The front sill of a travelling glass store is a bare steel beam at knee height. It needs a smooth cover that people can brush against and that sheds splinters.

- Datum: the sill's front face and lower edge. The sill is 250 mm high.
- The cover spans 3,170 mm between the outer faces of two corner posts. An end plate at each side carries it from the posts; there is no other support.
- Gusset plates, 6 mm thick, lie on the front face within 300 mm of each end, from 180 mm up.
- Fixed covers pass 40 mm below the sill as it travels.
- Room ahead of the sill: 90 mm.
- Someone may lean on the middle with 200 N; the cover must not touch the sill.
- 20 a year, painted to match the machine.

A sheet 3.17 m long and held only at its ends gets its stiffness from folds. This one is 1.5 mm DC01, laser-cut and bent three times. It has a 50 mm lip below, a 217 mm front, a 61 mm slope and a 24 mm lip on top.

The front stands 85 mm ahead of the sill, within the 90 mm of room. With its lips the section has I of about 140,000 mm⁴ against a push from the front, so 200 N in the middle, at half height, bends it some 5 mm. The upper lip ends 23 mm from the sill, so it doesn't touch under that push. A push near the top also twists the sheet: 200 N at the upper end of the front, 85 mm above half height, turns the middle by some 0.044 rad and brings the lip 6 mm nearer still. That makes 11 mm in all and leaves 12 mm of the gap. With the front only 70 mm ahead of the sill, the gap would be 8 mm and the lip would touch. The twist is still to be tested. Near the ends the 23 mm gap clears the gussets by 17 mm. The end plates must reach 85 mm ahead of the sill too, 15 mm further than for a front at 70 mm; this is asked of their designer.

The cover reaches from 5 mm below the sill to 10 mm above it, well clear of the parts that pass underneath. The slope lets splinters slide off and leaves no sharp upper corner. The ends are cut square for the end plates, which are welded on before powder coating.

CAD program (OpenSCAD, mm):

```openscad
// Sill cover. Its front faces -y; the sill's front face is at y = -2330 and its lower edge at z = 440.

$fn = 96;

COVER_T = 1.5;
BEND_R = 6;  // inside the bend
HALF_W = 1585;
SILL_COVER = [[-2365, 435], [-2415, 435], [-2415, 652], [-2377, 700], [-2353, 700]];  // the upper lip ends 23 from the sill, as a push brings it 11 nearer

// The unit vector to the right of the stretch from point k to the next.
function right(points, k) =
    let (w = points[k + 1] - points[k])
    [w.y, -w.x] / norm(w);

// An arc of radius r round the centre of the bend at point k.
function bend(points, k, t, r) =
    let (
        a = right(points, k - 1),
        b = right(points, k),
        centre = points[k] + (a + b) * (BEND_R + t) / (1 + a * b),
        from = atan2(a.y, a.x),
        to = atan2(b.y, b.x),
        steps = ceil($fn * abs(to - from) / 360)
    )
    [for (i = [0:steps])
        let (angle = from + (to - from) * i / steps)
        centre - r * [cos(angle), sin(angle)]];

// The bent line at a depth into the sheet.
function face(points, t, depth) =
    let (last = len(points) - 1)
    concat(
        [points[0] + depth * right(points, 0)],
        [for (k = [1:last - 1]) each bend(points, k, t, BEND_R + t - depth)],
        [points[last] + depth * right(points, last - 1)]
    );

function reversed(list) = [for (i = [len(list) - 1:-1:0]) list[i]];

// A sheet that lies to the right of a line of (y, z) points, bent to the right at each corner.
module folded(points, t) {
    polygon(concat(face(points, t, 0), reversed(face(points, t, t))));
}

rotate([90, 0, 90])
    linear_extrude(height = 2 * HALF_W, center = true)
        folded(SILL_COVER, COVER_T);
```
